The bolted cover of an outdoor oil tank needs a seat along each long wall. Design that seat; 600 are needed a year.

Datum: middle of the wall's outer face, at the height of the seat's top. x runs along the wall, y outward, z down.

- The wall is 1 mm steel, and its top edge lies at z = 59. The tank's corners lie at x = ±503. Cooling fins begin at z = 84.
- Seats along the short walls meet this one at both corners; the joint must be oil-tight.
- Twelve M12 bolts, evenly spaced from x = -535 to +535, stand at y = 32, with nuts and 24 mm washers below.
- On top come a gasket at y = 10 to 22 and stop bars at y = 0 to 6 and 51 to 59, all welded or laid on a flat face.
- The cover's turned-down edge begins at y = 74, and past the seat's ends at x = ±572.
- Gasket and oil pressure together pull up to 6.3 kN on each bolt.

The seat needs a flat top and a leg that laps the wall, so a steel angle does both. I saw it from S235, which welds readily to the tank, and drill it.

The top flange is 65 mm wide. That carries the outer stop bar with 6 mm left for its weld, and stays 9 mm inside the cover's edge, or 4 mm at the seat's ends. The leg is 80 mm deep: it laps the wall by 21 mm and ends 4 mm above the fins.

Both legs are 8 mm thick. A bolt's 6.3 kN acts 24 mm from the root and is shared by 97 mm of length. Even with no help from gasket or outer stop bar, that gives only about 146 MPa there. The washers keep 12 mm from the upright leg.

The ends are mitred at 45°, so the four seats close into a frame with one weld at each corner. To be oil-tight, it runs down the leg's whole 80 mm and across the flange to the bolt hole, past the gasket; on top it is ground flush. The end bolts fall exactly on the mitre, so each end has half a hole. All holes are 14 mm.

The part in CadQuery (millimetres):

```python
"""Long rim."""

import cadquery as cq

TANK_Y = 503
RIM_W, RIM_H, RIM_T = 65, 80, 8
BOLT_OUT = 32
BOLT_HOLE = 14
BOLTS_LONG = 12
BOLT_Y = TANK_Y + BOLT_OUT
BOLT_YS = [BOLT_Y * (2 * i / (BOLTS_LONG - 1) - 1) for i in range(BOLTS_LONG)]

half = TANK_Y
holes = BOLT_YS

tip = half + RIM_W
angle = (
    cq.Workplane("YZ")
    .polyline([(0, 0), (RIM_W, 0), (RIM_W, RIM_T), (RIM_T, RIM_T), (RIM_T, RIM_H), (0, RIM_H)])
    .close()
    .extrude(tip, both=True)
)
mitre = (
    cq.Workplane("XY")
    .polyline([(-half, 0), (half, 0), (tip, RIM_W), (-tip, RIM_W)])
    .close()
    .extrude(RIM_H)
)
bolts = (
    cq.Workplane("XY", origin=(0, 0, -RIM_T))
    .pushPoints([(x, BOLT_OUT) for x in holes])
    .circle(BOLT_HOLE / 2)
    .extrude(3 * RIM_T)
)

result = angle.intersect(mitre).cut(bolts)
```
